This leg carries a quadcopter, stops its motor and props its propeller guard. We need 1,200 a year. x runs out from the craft's centre, z up from the floor.

The motor, 6 mm across, stands at x = 36.5 with its base at z = 11.5; its leads leave downwards. The frame has two blind sockets, 3.9 to 6.95 mm either side of the motor axis, 2.3 mm wide with ribs that narrow them to 2 mm, mouths at z = 20.2, 4 mm deep. Each has a 0.9 mm high ledge on the motor side, open above for 1.6 mm. A through slot spans x = 11.95 to 14.35, z = 22.5 to 25, with a rib beside it out to x = 15.5. The guard's socket spans x = 58.7 to 60.3, from z = 26 up to 29.5, with a 0.9 mm ledge on its inner side, carried by a wall that springs.

It must come out again. Loads: 20 N down on the motor or inwards on the guard; 5 N sideways at the floor.

Every interface lies in one upright plane, so the leg can be a flat profile. I rout it from 2 mm PA6-GF30 sheet, which is strong yet gives enough to snap. Inside corners get radii of at least 0.6 mm for a 1 mm cutter.

A loop 11.7 mm wide surrounds the motor, and its 2.35 mm sides are the springs. The barbs face the motor: a squeeze drives them deeper, and spreading the loop frees them. Two seats stop the can and leave 4.2 mm for the leads.

A 2.6 mm high spar runs inwards to a plain prong and a shoulder under the rib, and outwards to a barbed stay for the guard. The stay's barb lets go when the guard's inner wall is prised away from it. The stay is 2.6 mm wide, too wide for the frame's 2.4 mm slot, so the leg fits one way round only.

In a skid, 5 N × 20.7 mm over two 1.85 × 2 mm prong necks gives 42 MPa, well below the sheet's strength of about 150 MPa.

CAD program (CadQuery, mm):

```python
"""Leg, drawn lying flat: x runs out from the craft's centre, y up from the floor (the brief's z), and z through the sheet."""

import cadquery as cq

MOTOR_DIAGONAL = 73
MOTOR_L = 15
MOTOR_PROUD = 1.5  # of the can above its collar, which puts the propeller in the middle of the guard
ARM = MOTOR_DIAGONAL / 2
DECK_Z = 25
WALL = 0.8
LUG_DEPTH, LEDGE_H = 4, 0.9
CATCH, STAY_CATCH, SNAP_PLAY, RAMP_L = 0.5, 0.4, 0.2, 1.4
BARB_AT = LEDGE_H + SNAP_PLAY
RIB_H = 2.5
RING_R = 21
COLLAR_H = 4.8
RELIEF_L = 6.2
LUG_L = 15.5
LEG_T = 2
PRONG_W, PRONG_END_R = 1.5, 0.4
LOOP_W, LOOP_GAP = 11.7, 7
LOOP_STEP, LEAD_NOTCH_R, LEAD_NOTCH_DEPTH, STEP_CORNER_R = 4.6, 2.3, 1.5, 0.5
MOTOR_SEAT = DECK_Z + MOTOR_PROUD - MOTOR_L
MOTOR_SEAT_GAP, MOTOR_SEAT_T = 4.2, 1
SPAR_TOP, SPAR_H = 19.2, 2.6
INSIDE_R = 0.6  # a little over the cutter's
SPAR_BLEND = 3
HEEL_R, STAY_R = 2.5, 4.5
HEEL_PRONG_AT, STAY_AT = 13.4, 59.5
STAY_DEPTH = 3.5
LUG_LEDGE_AT, LUG_SOCKET_END = RELIEF_L / 2 + WALL, LUG_L / 2 - WALL
BEARING_PLAY = 0.05  # of a prong at the face that takes a bump
STAY_LEDGE_AT = STAY_AT - PRONG_W / 2 - BEARING_PLAY
GUARD_Z = 26


def round_corners(body, radius, *points):
    """Fillet the upright edge that lies nearest to each point."""
    uprights = body.edges("|Z")
    edges = [uprights.edges(cq.selectors.NearestToPointSelector((x, y, LEG_T / 2))).val() for x, y in points]
    return body.newObject(edges).fillet(radius)


def prong_corners(base, width, depth, catch):
    """A barbed prong, from the back of its root over its tip to its notch. The ledge ends at x = 0, and the socket's mouth lies at y = 0."""
    return [(width, base), (width, depth), (BEARING_PLAY, depth), (BEARING_PLAY, BARB_AT + RAMP_L), (-catch, BARB_AT), (0, BARB_AT), (0, base)]


spar_bottom, deck_bottom, collar_bottom = SPAR_TOP - SPAR_H, DECK_Z - RIB_H, DECK_Z - COLLAR_H
heel, shoulder, stay = HEEL_PRONG_AT - PRONG_W / 2, ARM - RING_R, STAY_AT + PRONG_W / 2
notch_bottom = BARB_AT - 2 * INSIDE_R
lug_prong_w = LUG_SOCKET_END - LUG_LEDGE_AT - CATCH - SNAP_PLAY / 2

# Spar: inside, a prong for the frame's boss and a shoulder under the ring rib; outside, a stay for the guard.
# The stay is too wide for the boss, so that the leg goes in one way round only
leg = (
    cq.Workplane("XY")
    .polyline([(heel, spar_bottom), (stay, spar_bottom), (stay, GUARD_Z + notch_bottom), (stay - SPAR_H, GUARD_Z + notch_bottom), (stay - SPAR_H, SPAR_TOP),
               (shoulder, SPAR_TOP), (shoulder, deck_bottom), (heel + PRONG_W, deck_bottom), (heel + PRONG_W, DECK_Z), (heel, DECK_Z)])
    .close()
    .extrude(LEG_T)
)
leg = round_corners(leg, STAY_R + SPAR_H, (stay, spar_bottom))
leg = round_corners(leg, STAY_R, (stay - SPAR_H, SPAR_TOP))
leg = round_corners(leg, HEEL_R + SPAR_H, (heel, spar_bottom))
leg = round_corners(leg, HEEL_R, (shoulder, SPAR_TOP))
leg = round_corners(leg, INSIDE_R, (heel + PRONG_W, deck_bottom))
leg = round_corners(leg, PRONG_END_R, (heel, DECK_Z), (heel + PRONG_W, DECK_Z))

# Loop foot round the motor, with a notch for its leads
loop = (
    cq.Workplane("XY")
    .moveTo(ARM - LOOP_W / 2, SPAR_TOP)
    .lineTo(ARM - LOOP_W / 2, LOOP_W / 2)
    .threePointArc((ARM, 0), (ARM + LOOP_W / 2, LOOP_W / 2))
    .lineTo(ARM + LOOP_W / 2, SPAR_TOP)
    .close()
    .extrude(LEG_T)
)
prong_root = (
    cq.Workplane("XY", origin=(ARM, SPAR_TOP, 0))
    .rect(2 * (LUG_LEDGE_AT + lug_prong_w), collar_bottom + notch_bottom - SPAR_TOP, centered=(True, False))
    .extrude(LEG_T)
)
loop_gap = cq.Workplane("XY", origin=(ARM, LOOP_STEP, 0)).rect(LOOP_GAP, SPAR_TOP, centered=(True, False)).extrude(LEG_T)
lead_notch = cq.Workplane("XY", origin=(ARM, LOOP_STEP - LEAD_NOTCH_DEPTH + LEAD_NOTCH_R, 0)).circle(LEAD_NOTCH_R).extrude(LEG_T)
leg = leg.union(loop).union(prong_root).cut(loop_gap).cut(lead_notch)

for side in (1, -1):
    gap, seat = ARM + side * LOOP_GAP / 2, ARM + side * MOTOR_SEAT_GAP / 2
    leg = round_corners(leg, INSIDE_R, (gap, LOOP_STEP))
    leg = round_corners(leg, STEP_CORNER_R, (ARM + side * LEAD_NOTCH_R, LOOP_STEP))
    leg = round_corners(leg, SPAR_BLEND, (ARM + side * LOOP_W / 2, spar_bottom))

    # The motor's can stands on a seat at each side, which sets the propeller's height
    motor_seat = (
        cq.Workplane("XY")
        .polyline([(seat, MOTOR_SEAT - MOTOR_SEAT_T), (gap, MOTOR_SEAT - MOTOR_SEAT_T), (gap, MOTOR_SEAT), (seat, MOTOR_SEAT)])
        .close()
        .extrude(LEG_T)
    )
    leg = round_corners(leg.union(motor_seat), INSIDE_R, (gap, MOTOR_SEAT), (gap, MOTOR_SEAT - MOTOR_SEAT_T))

# Barbed prongs for the collar's two lugs and the guard's tip. The loop's sides are the springs of the first two: their barbs
# face the motor, so that a bump or a squeeze drives them deeper, and they let go when the loop is spread
prongs = [(side, ARM + side * LUG_LEDGE_AT, collar_bottom, lug_prong_w, LUG_DEPTH, CATCH) for side in (1, -1)]
prongs.append((1, STAY_LEDGE_AT, GUARD_Z, stay - STAY_LEDGE_AT, STAY_DEPTH, STAY_CATCH))
for side, ledge, mouth, width, depth, catch in prongs:
    corners = [(ledge + side * x, mouth + y) for x, y in prong_corners(notch_bottom, width, depth, catch)]
    prong = (
        cq.Workplane("XY")
        .polyline(corners[:-1])
        .threePointArc((ledge + side * INSIDE_R, mouth + BARB_AT - INSIDE_R), corners[-1])
        .close()
        .extrude(LEG_T)
    )
    leg = round_corners(leg.union(prong), PRONG_END_R, *corners[1:3])
    leg = round_corners(leg, INSIDE_R, corners[3])
leg = round_corners(leg, INSIDE_R, *[(ARM + side * (LUG_LEDGE_AT + lug_prong_w), SPAR_TOP) for side in (1, -1)])

result = leg
```
